This crank shaft drives the platform of a laboratory shaker round a 19 mm circle at up to 500 rpm. 600 a year.

Datum: its axis, at the top face of the upper main bearing; up is positive. Two bearings of 20 bore fill 0 to -12 and -69 to -81, with a sleeve between. Below them sit a 1.5 ring, a 15.88 counterweight and a 28 long pulley, all of 17 bore; the weight's bore has a flat 7.1 from the axis and must hang opposite the crank pin. The platform's bearing, 15 bore and 21.4 over its inner ring, fills 13 to 24.

A fixed rim of 43 bore surrounds the shaft up to 6, and the platform's parts sweep above 8.4. Both stacks of rings are clamped endwise by M6 bolts with thick washers. The pin takes up to 500 N sideways, the pulley 1.7 N m. Spilt medium may reach the top end.

Wet medium near the top end and a lot of turning point to stainless 303. The shaft is turned on its main axis, then on the pin's axis 9.5 away, which gives the 19 mm circle. The flat is milled.

A web 40 across joins the two axes. It contains the offset 20 mm pin seat and turns inside the 43 rim with 1.5 to spare. A 26 mm shoulder under it bears on the upper bearing. The journal is 20.01, a light press; the pin is 14.99, so that its bearing slides on and is then clamped.

Both ends stop 1 mm short of their stacks, so the bolts pull on the rings and not on the shaft. The flat, 7 from the axis on the pin's side, sets the weight opposite the pin and seats the pulley's screw.

Strength is no issue: 500 N × 24.5 mm, from the middle of the pin's bearing to that of the upper main bearing, over the journal's 785 mm³ is 16 MPa.

CAD program (OpenSCAD, mm):

```openscad
// Drive shaft.

$fn = 96;
eps = 0.01;

THROW = 9.5;
// 6004, 6202: bore, outside, width, inner ring
MAIN_BEARING = [20, 42, 12, 27];
PIN_BEARING = [15, 35, 11, 21.4];
FIT = 0.01;
PIN_D = PIN_BEARING[0] - 0.01;  // g6: the load turns with the pin, so its ring slides on and is clamped
PIN_LEAD = 1.5;
HOUSING_Z = [-16, 65];
JOURNAL = HOUSING_Z[1] - HOUSING_Z[0];
TAIL_D = 17;
FLAT = 7;
SHOULDER = [26, 1.5];  // diameter, top
WEB = [40, 6.5];
PIN_SEAT = [20, 13];
END_PLAY = 1;
END_THREAD = 18;
RING_T = 1.5;
WEIGHT_T = 15.88;
RIM = 16;
HUB = 12;
IDLER_TAIL = RING_T + WEIGHT_T - END_PLAY;
DRIVE_TAIL = IDLER_TAIL + RIM + HUB;

tail = DRIVE_TAIL;

journal = MAIN_BEARING[0] + FIT;
step = END_PLAY - JOURNAL;
end = -JOURNAL - tail;
top = PIN_SEAT[1] + PIN_BEARING[2] - END_PLAY;

// A box over the three ranges.
module block(x, y, z) {
    translate([x[0], y[0], z[0]])
        cube([x[1] - x[0], y[1] - y[0], z[1] - z[0]]);
}

// A round body through the points [diameter, z].
module turned(profile) {
    rotate_extrude()
        polygon([for (p = profile) [p[0] / 2, p[1]]]);
}

difference() {
    union() {
        turned([
            [0, end], [TAIL_D - 1, end], [TAIL_D - 0.03, end + 0.5], [TAIL_D - 0.03, step],
            [journal - 1, step], [journal, step + 0.5], [journal, 0],
            [SHOULDER[0], 0], [SHOULDER[0], SHOULDER[1]],
            [WEB[0], SHOULDER[1]], [WEB[0], WEB[1]], [0, WEB[1]]
        ]);
        translate([0, -THROW, 0])
            turned([
                [0, WEB[1] - eps], [PIN_SEAT[0], WEB[1] - eps], [PIN_SEAT[0], PIN_SEAT[1]],
                [PIN_D, PIN_SEAT[1]], [PIN_D, top - PIN_LEAD], [PIN_D - PIN_LEAD, top], [0, top]
            ]);
    }

    // the flat sets the weight against the pin
    block([-TAIL_D, TAIL_D], [-TAIL_D, -FLAT], [end - eps, -JOURNAL - 1]);

    // M6
    translate([0, -THROW, top - END_THREAD])
        cylinder(r = 3, h = END_THREAD + eps);
    translate([0, 0, end - eps])
        cylinder(r = 3, h = END_THREAD + eps);
}
```
